Please design the crank that raises and folds a toy robot. It sits on the end of a knurled 3 mm steel shaft and turns endlessly at 5 rpm. A steel pin for the connecting rod goes in 6.5 mm from the shaft's axis; the end that enters the crank is 2.5 mm across and knurled, up to 3.9 mm long, behind a 3 mm shoulder. Measured along the shaft, the gearbox ends 0.2 mm before the shaft's last 4 mm, and the rod runs from 0.2 mm beyond its end. A lever moves in the same plane and comes within 11.2 mm of the shaft's axis. A slipping clutch limits the torque to 160 N mm, and the rod can pull with 41 N. The crank goes on after the gearbox is closed, with a hand press. Indoor use.

Both steel parts are knurled and the crank is pushed on from outside, so plain press fits do the whole job. I mould it in acetal, which gives way to the knurls without cracking.

The shape is a straight bar with round ends, 7 mm wide and 4 mm thick. The thickness uses the shaft's free end and leaves 0.2 mm to the gearbox and to the rod. The bar reaches 6.5 + 3.5 = 10 mm from the axis, so it passes the lever.

The bores are 2.97 mm for the shaft and 2.47 mm for the pin, 0.03 mm under size. About 2 mm of wall stays round the shaft. At 160 N mm the shear on the shaft's bore is 160 / 1.5 / (π × 3 × 4) = 2.8 MPa, which the knurl carries. Without ribs or undercuts, two plates mould it.

CAD program (build123d, mm):

```python
"""Crank."""

import math
from build123d import *

DRAFT = 0.7
STOUT_PRESS_BORE = 2.97
THROW = 6.5
LEVER_Y = (16.1, 20.1)
ROD_PIN_BORE = 2.47


def disc(diameter, at=(0, 0)):
    with BuildSketch() as sketch:
        with Locations(at):
            Circle(diameter / 2)
    return sketch.face()


def slot(start, end, width):
    with BuildSketch() as sketch:
        with Locations(((start[0] + end[0]) / 2, (start[1] + end[1]) / 2)):
            SlotCenterToCenter(math.dist(start, end), width, rotation=math.degrees(math.atan2(end[1] - start[1], end[0] - start[0])))
    return sketch.face()


def prism(axis, profile, start, end, draft=DRAFT):
    """A profile drawn in (y, z), (x, z) or (x, y), extruded along X, Y or Z. It is full size at start and narrows by the draft."""
    plane, way = {"X": (Plane.YZ, 1), "Y": (Plane.XZ, -1), "Z": (Plane.XY, 1)}[axis]
    solid = Solid.extrude(profile, (0, 0, abs(end - start)))
    if draft:
        solid = solid.draft(solid.faces() - solid.faces().filter_by(Plane.XY), Plane.XY, draft)
    return plane.offset(way * start).location * (solid if (end - start) * way > 0 else solid.mirror(Plane.XY))


def pad(axis, profiles, start, end, draft=DRAFT, mode=Mode.ADD):
    add([prism(axis, profile, start, end, draft) for profile in (profiles if isinstance(profiles, list) else [profiles])], mode=mode)


def pocket(axis, profiles, start, end, draft=DRAFT):
    pad(axis, profiles, start, end, draft, Mode.SUBTRACT)


def holes(axis, diameter, places, start, end):
    pocket(axis, [disc(diameter, at) for at in places], start, end, 0)


CRANK_FACE, CRANK_WIDTH = LEVER_Y[1] - LEVER_Y[0], 7

with BuildPart() as crank:
    pad("Z", slot((0, 0), (THROW, 0), CRANK_WIDTH), CRANK_FACE, 0)
    holes("Z", STOUT_PRESS_BORE, [(0, 0)], 0, CRANK_FACE)
    holes("Z", ROD_PIN_BORE, [(THROW, 0)], 0, CRANK_FACE)

result = crank.part
```
